The electronics tray of an underwater vehicle is drawn together by four long M4 rods. Over each rod, a spacer sets the distance between a plastic disc and a metal plate.

- The faces of disc and plate must stand 272 mm apart. A shelf between them is 0.4 mm shorter and must not be squeezed.
- The rod is 4 mm across and passes through holes of 4.5 mm in both.
- A battery strap runs 4.5 mm from the rod's axis.
- Worst load: a knock of 30 g throws 1.34 kg of batteries along the hull, 400 N shared by four spacers.
- Dry air. Eight a year.

The strap leaves 4.5 mm of radius and the rod needs 2, so a slim tube fits: 6 mm outside with a 0.8 mm wall. Its 4.4 mm bore slides over the rod with 0.2 mm all round. Drawn 6061 tube only has to be sawn square at 272 mm.

All the clamping goes through the tubes, and the shelf keeps its 0.4 mm of play.

A thin strut this long fails by buckling. With ends free to tilt, it holds π² × 69,000 × 45 / 272² = 414 N, and its share of the knock is 100 N. If the nuts are drawn up harder than that, the tube can bow only 0.4 mm, from one side of its play to the other, before it leans on the taut rod inside.

The plastic disc sets the limit for the nuts. Round its 4.5 mm hole the tube bears on only 12 mm², so about 800 N, 65 MPa, would dent the acetal and eat into the shelf's play. Draw the self-locking nuts up only 0.2 N m beyond their own drag: that clamps with about 250 N, or 20 MPa on the disc, and with the knock the tube carries 350 N, still under 414 N.

The part in build123d (millimetres):

```python
"""Rear tie tube."""

from build123d import *

HULL_L = 600
SPIGOT_L = 34
TRAY_T = 5
HEAT_T = 3
DISC_X = (51, 286)  # front faces
HEAT_X = HULL_L - SPIGOT_L - HEAT_T
TIE_TUBE = 6
TIE_WALL = 0.8
UP = (Align.CENTER, Align.CENTER, Align.MIN)
REAR_SHELF = (DISC_X[1] + TRAY_T, HEAT_X)
bore = TIE_TUBE - 2 * TIE_WALL
d = TIE_TUBE
length = REAR_SHELF[1] - REAR_SHELF[0]
align = UP

with BuildPart() as sleeve:
    Cylinder(d / 2, length, align=align)
    if bore:
        Hole(bore / 2)

result = sleeve.part
```
